- Holds a ball nut still on a saddle while its screw, fixed under a sliding arm, travels through it.
- Datum: the screw's axis and the seat of the nut's flange; forward is positive.
- Nut: body 32 mm in diameter and 36 mm long ahead of the seat, four M4 screws at ±10.5 mm across and ±18.2 mm in height; screw 16 mm. The nut must be able to settle 0.25 mm sideways before it is tightened.
- Saddle: flat, 32 mm below the axis. M5 screws come up through it at ±15 mm across, 19 and 32 mm forward; 6 mm dowel pins at 0 across, 8 and 36 mm forward.
- Room: 46 mm wide, and up to 31 mm above the axis.
- A 16 mm buffer, centred 20 mm above the axis, must land 44 mm forward of the seat.
- Thrust: 1,053 N at peak, either way. 150 a year.

The nut's seat must stand square to the screw and at the right height over the saddle, so the housing is one block milled from 6061-T6. It measures 44 x 60 x 44 mm and clears the room by 1 mm at each side and 3 mm on top.

The bore is 32.5 mm, 0.5 mm over the nut, so the nut can centre itself on the screw before its four M4 screws are tightened. The bore stops at 37 mm. The last 7 mm are closed except for a 19 mm hole for the screw, and this wall gives the buffer a full face to land on.

Peak thrust acts 32 mm above the saddle: 1,053 x 32 = 34 N m. At worst that pulls about 550 N on each of two M5 screws, which is little for them. Their threads are 10 mm deep. Two reamed 6 mm holes take the dowels, which hold the block in line when it is refitted.

The part in build123d (millimetres):

```python
"""Y nut housing. Its closed end meets the front buffer.

Drawn lying on the nut's seat, z = 0: z runs forward along the screw, and y points down, so that the saddle is at y = 32.
"""

import math
from types import SimpleNamespace as Sizes
from build123d import *

RIGHT, LEFT, REAR, FORE, UP, DOWN = (Vector(v) for v in ((1, 0, 0), (-1, 0, 0), (0, 1, 0), (0, -1, 0), (0, 0, 1), (0, 0, -1)))
SIDES = (-1, 1)
CUT = Mode.SUBTRACT
PITCH = {3: 0.5, 4: 0.7, 5: 0.8, 6: 1, 8: 1.25, 10: 1.5, 12: 1.75, 16: 2}
LEAD_IN = 0.5
DOWEL = {4: 10, 6: 16}  # ISO 2338 m6: diameter and length; half of each pin stands in either part
REAM = 0.2  # what the drill leaves for the reamer
DRIVE_Y = Sizes(
    d=16, lead=20, thread=640, journal=(12, 36), end=(10, 15), tail=(10, 9), groove=(9.6, 1.1), pair=(28, 16), ring=17, lip=6, spacer=6, lock=(21, 8), floating=(22, 6),
    high=31, wide=44, crown=26, tail_crown=14, foot=(5, 16), pin=(4, 8), cap=(3, 13), cap_thick=4, buffer=-20, guard=(43, 42, 8),
    nut=Sizes(d=32, long=36, flange=(53, 38, 10), sink=4.5, circle=42, m=4, turn=90, wide=44, low=-28, top=32, block=44, bolt=5, bolts=[(s * 15, z) for s in SIDES for z in (19, 32)], pins=[(0, 8), (0, 36)]),
    motor=Sizes(square=60, long=82, encoder=23, pilot=50, circle=70, m=5, flange=7, shaft=(14, 30), face=-86, plate=(82, 12), foot=(5, 35), pin=16), coupling=(32, -72, -37))
NUT_FLOAT = 0.5  # each nut settles on its screw once its housing is fixed; its flange screws are tightened last


def span(size):
    return (-size / 2, size / 2) if isinstance(size, (int, float)) else tuple(sorted(size))


def pegs(points, way, d, long, mode=Mode.ADD):
    """A cylinder from each point along way."""
    with Locations(*(Plane(p, z_dir=way).location for p in points)):
        Cylinder(d / 2, long, align=(Align.CENTER, Align.CENTER, Align.MIN), mode=mode)


def disc(d, z0, z1, mode=Mode.ADD):
    pegs([(0, 0, min(z0, z1))], UP, d, abs(z1 - z0), mode)


def holes(points, way, d, deep):
    pegs(points, way, d, deep, CUT)


def tapped(points, way, m, deep):
    """Blind threads, with the core drilled three pitches deeper."""
    holes(points, way, m, deep)
    holes(points, way, m - PITCH[m], deep + 3 * PITCH[m])


def lead_ins(points, way, d):
    with Locations(*(Plane(p, z_dir=way).location for p in points)):
        Cone(d / 2 + LEAD_IN, d / 2, LEAD_IN, align=(Align.CENTER, Align.CENTER, Align.MIN), mode=CUT)


def reamed(points, way, d, deep=None):
    """H7 holes for dowel pins; without a depth they take half a pin, and are drilled a little deeper than they are reamed."""
    holes(points, way, d, deep or DOWEL[d] / 2 + 1)
    if not deep:
        holes(points, way, d - REAM, DOWEL[d] / 2 + 1.6)
    lead_ins(points, way, d)


def seat(d, mouth, floor):
    """A bore on the z axis with a lead-in at its mouth; H7 where a bearing or pilot sits."""
    disc(d, mouth, floor, CUT)
    lead_ins([(0, 0, mouth)], UP if floor > mouth else DOWN, d)


def outline(*corners):
    """A sketch through corners (x, y) or (x, y, radius)."""
    points = [c[:2] for c in corners]
    area = sum(a[0] * b[1] - a[1] * b[0] for a, b in zip(points, points[1:] + points[:1]))
    with BuildSketch() as sketch:
        Polygon(*(points if area > 0 else points[::-1]), align=None)
        for x, y, r in (c for c in corners if len(c) == 3):
            fillet(sketch.vertices().sort_by_distance((x, y, 0))[0], r)
    return sketch.sketch


def oblong(x, y, r):
    (x0, x1), (y0, y1) = span(x), span(y)
    return outline((x0, y0, r), (x1, y0, r), (x1, y1, r), (x0, y1, r))


def prism(sketch, axis, limits, mode=Mode.ADD):
    """Extrudes a sketch between two limits: one in (y, z) along "x", in (x, z) along "y", in (x, y) along "z"."""
    low, high = span(limits)
    plane = {"x": Plane.YZ.offset(low), "y": Plane.XZ.offset(-high), "z": Plane.XY.offset(low)}[axis]
    extrude(plane * sketch, high - low, dir=plane.z_dir, mode=mode)


def nut_holes(a, z=0):
    turns = [math.radians(a.nut.turn + t) for t in (30, 150, 210, 330)]
    return [(a.nut.circle / 2 * math.cos(t), a.nut.circle / 2 * math.sin(t), z) for t in turns]


def housing_bolts(a, y):
    return [(x, y, z) for x, z in a.nut.bolts]


def housing_pins(a):
    return [(x, a.nut.top, z) for x, z in a.nut.pins]


def nut_housing(a, bore, deep):
    with BuildPart() as part:
        prism(oblong(a.nut.wide, (a.nut.low, a.nut.top), 1), "z", (0, a.nut.block))
        seat(bore, 0, deep)
        tapped(nut_holes(a), UP, a.nut.m, 2 * a.nut.m)
    return part.part


nut = DRIVE_Y.nut
with BuildPart() as part:
    add(nut_housing(DRIVE_Y, nut.d + NUT_FLOAT, nut.long + 1))
    disc(DRIVE_Y.d + 3, 0, nut.block, CUT)
    tapped(housing_bolts(DRIVE_Y, nut.top), FORE, nut.bolt, 10)
    reamed(housing_pins(DRIVE_Y), FORE, 6)

result = part.part
```
